The focus of a bench microscope is held by a wave washer that brakes a ring gear. We need the hand-turned ring that sets this brake. Distances run outwards from its seat in the frame.

- The seat is 20 mm wide; around it the frame's side rises up to 2.8 mm.
- A fixed bush has an M14 x 0.75 thread up to 4.4 mm and a 15.5 mm shoulder at 5.65 mm.
- The washer, 27 x 35 x 0.5 mm, has a free height of 1.8 mm and gives 103 N in a gap of 1.1 mm. It presses on a keyed plate, 34.8 mm across, whose near face is at 6.5 mm.
- The gap adjusts by 0.25 mm each way, and no further.
- The ring gear, 36 mm across, turns from 8 to 13 mm. The focus knob starts at 13 mm.
- An identical ring on the left, without washer, is screwed home as a collar: 4,000 a year.
- Hands bring oil and ethanol.

Force is set here by a small axial movement, so the ring is a nut on the bush's thread. It is turned from 6061-T6, as all its faces are round, and hard anodised against wear by the steel washer.

The washer's rate is 103 / (1.8 - 1.1) = 147 N/mm, so 0.25 mm each way gives about 66 to 140 N. The ring limits this itself. Screwed in, it meets the frame's seat; screwed out by 0.5 mm, its 5.15 mm long threaded part meets the bush's shoulder. The whole range is 0.5 / 0.75 of a turn, or 240 degrees.

A 19 mm neck enters the seat and holds the flange 3.2 mm up, so it clears the frame's side by 0.4 mm at its lowest.

The washer lies in a 35.4 mm recess. Beyond it a 37 mm bore surrounds the plate and the ring gear, with 0.5 mm to spare round the gear. The rim is 56 mm across and 9 mm wide for the fingers, and stays at least 0.3 mm from the knob.

CAD program (CadQuery, mm):

```python
"""Tension ring."""

import cadquery as cq

edge = 0.2  # its square outer edges are broken

result = (
    cq.Workplane("XZ")
    .moveTo(14 / 2, 0)
    .lineTo(19 / 2 - edge, 0)
    .lineTo(19 / 2, edge)
    .lineTo(19 / 2, 3.2)
    .lineTo(56 / 2 - edge, 3.2)
    .lineTo(56 / 2, 3.2 + edge)
    .lineTo(56 / 2, 12.2 - 1.5)
    .tangentArcPoint((56 / 2 - 1.5, 12.2), relative=False)
    .lineTo(37 / 2, 12.2)
    .lineTo(37 / 2, 6.4)
    .lineTo(35.4 / 2, 6.4)
    .lineTo(35.4 / 2, 5.15)
    .lineTo(14 / 2, 5.15)
    .close()
    .revolve(360, (0, 0, 0), (0, 1, 0))
)
```
